Background: a parcel drone lands on yards and farm tracks, and each leg needs a soft shoe.

Requirements
- The leg ends in two upright aluminium plates, each 2.5 mm thick and 20 mm long at the bottom, with 13 mm between them.
- Each plate has a barb on both edges. It starts about 3 mm above the plate's end, widens upward and stops in a square step 7 mm up, about 0.75 mm proud.
- The shoe goes on by hand, stays on in flight and can be replaced when worn.
- A touchdown puts 85 N on one shoe.
- Sun, rain and grit.
- 200 a year, with little money for tooling.

EPDM stands sun and rain and stretches enough to pass the barbs, so the shoe needs no screws or glue. It is pressed in one simple mould that parts at the top face.

The block is 24.5 mm square and 13 mm high. Two slots take the plates and copy their barbs, so 3 mm of rubber closes over each step and holds the shoe on. At the slots' ends the wall is 1.6 to 3 mm, thin enough to stretch over 0.75 mm.

Under the plates there is 3 mm of rubber. The landing load presses on it with 85 / (2 × 20 × 2.5) = 0.85 MPa, which it can take again and again. The lower edge is rounded to 1.5 mm. A lug 7 mm high stands between the plates, 2 mm clear of each and tapered 2° so that it leaves the mould.

The part in CadQuery (millimetres):

```python
"""Foot. Rubber shoe that stretches over the barbs of both sides of the leg, with a grip lug between them.

z = 0 is the shoe's underside, 3 mm below the plates' ends. The plates' outlines are drawn as (distance from the drone's axis, height), with the shoe's middle at FOOT_R.
"""

import cadquery as cq

LEG_T = 2.5
SOLE_T = 3
SHIN_INNER, SHIN_OUTER = ((512, 276), (588, 166), (614, SOLE_T)), ((634, SOLE_T), (620, 140), (580, 281))
SHIN_GAP = 13
FOOT_R, FOOT, FOOT_H = 624, 24.5, 13
FOOT_BARBS = ((614.5, 4), (633.5, 4), (634.6, 10), (613.8, 10))  # 0.75 a side


shin = (
    cq.Workplane("XZ")
    .moveTo(*SHIN_INNER[0])
    .threePointArc(*SHIN_INNER[1:])
    .lineTo(*SHIN_OUTER[0])
    .threePointArc(*SHIN_OUTER[1:])
    .close()
    .extrude(LEG_T)
    .edges("|Y")
    .edges("<Z")
    .fillet(1)
)
barbs = cq.Workplane("XZ").polyline(FOOT_BARBS).close().extrude(LEG_T)
tang = shin.union(barbs).translate((-FOOT_R, 0, 0))

lug = (
    cq.Workplane("XY", origin=(0, 0, FOOT_H))
    .placeSketch(cq.Sketch().rect(6, 9).vertices().fillet(2))
    .extrude(7, taper=2)
)
foot = (
    cq.Workplane("XY")
    .rect(FOOT, FOOT)
    .extrude(FOOT_H)
    .edges("|Z")
    .fillet(3)
    .faces("<Z")
    .edges()
    .fillet(1.5)
    .union(lug)
    .cut(tang.translate((0, -SHIN_GAP / 2, 0)))
    .cut(tang.translate((0, SHIN_GAP / 2 + LEG_T, 0)))
)

result = foot
```
